- Joins eight padded rolls into one pack that can be lifted out of a jig and pressed into a ring tray.
- Datum: centre of the tray floor, x along the rolls.
- Rolls: 190 mm long, side by side at 16.375 mm pitch, 131 mm over all eight. Each is fixed to this part along the middle 9 mm of its foot.
- The pack drops between liners at y = ±65.5 mm and end blocks at x = ±95.5 mm. The floor supports it everywhere.
- Rings pushed between the rolls stop on this part. Its thickness comes off the height left for them under a stacked tray.
- Load: about 3 N of rings.
- Must take glue on both faces.
- 30,000 a year.

Once in the tray this piece lies glued on a flat floor, so it needs stiffness only for the short trip from the jig. Card of 0.5 mm is enough for that, takes glue on both sides, and costs the rings only half a millimetre of height.

The outline is a rectangle of 190 x 130 mm, die-cut. It is as long as the rolls and stops 0.5 mm short of the liners and end blocks on every side, so it can't catch on them as the squeezed pack goes down. The outer rolls overhang it by 0.5 mm. Their fixing bands lie well inside the edge: the outermost ends at 57.3 + 4.5 = 61.8 mm from the centre, and the card reaches 65 mm.

The model, in CadQuery:

```python
"""Backer."""

import cadquery as cq

LENGTH = 225
WIDTH = 145
VELVET = 0.5
WALL = 4
RIM = WALL + 2 * VELVET
BOARD = 1
CARD_PLAY = 1  # the card is smaller than its place by this, half at each edge
COVERED = BOARD + 2 * VELVET
LONG_LINER_L = LENGTH - 2 * RIM
ROOM_L, ROOM_W = LONG_LINER_L - 2 * COVERED, WIDTH - 2 * RIM - 2 * COVERED
BLOCK_W = 10  # of each end block, along x
BACKER = 0.5
PACK_L = ROOM_L - 2 * BLOCK_W - CARD_PLAY  # of the rolls and this card, between the end blocks
length = PACK_L
width = ROOM_W - CARD_PLAY
thickness = BACKER

result = cq.Workplane("XY").rect(length, width).extrude(thickness)
```
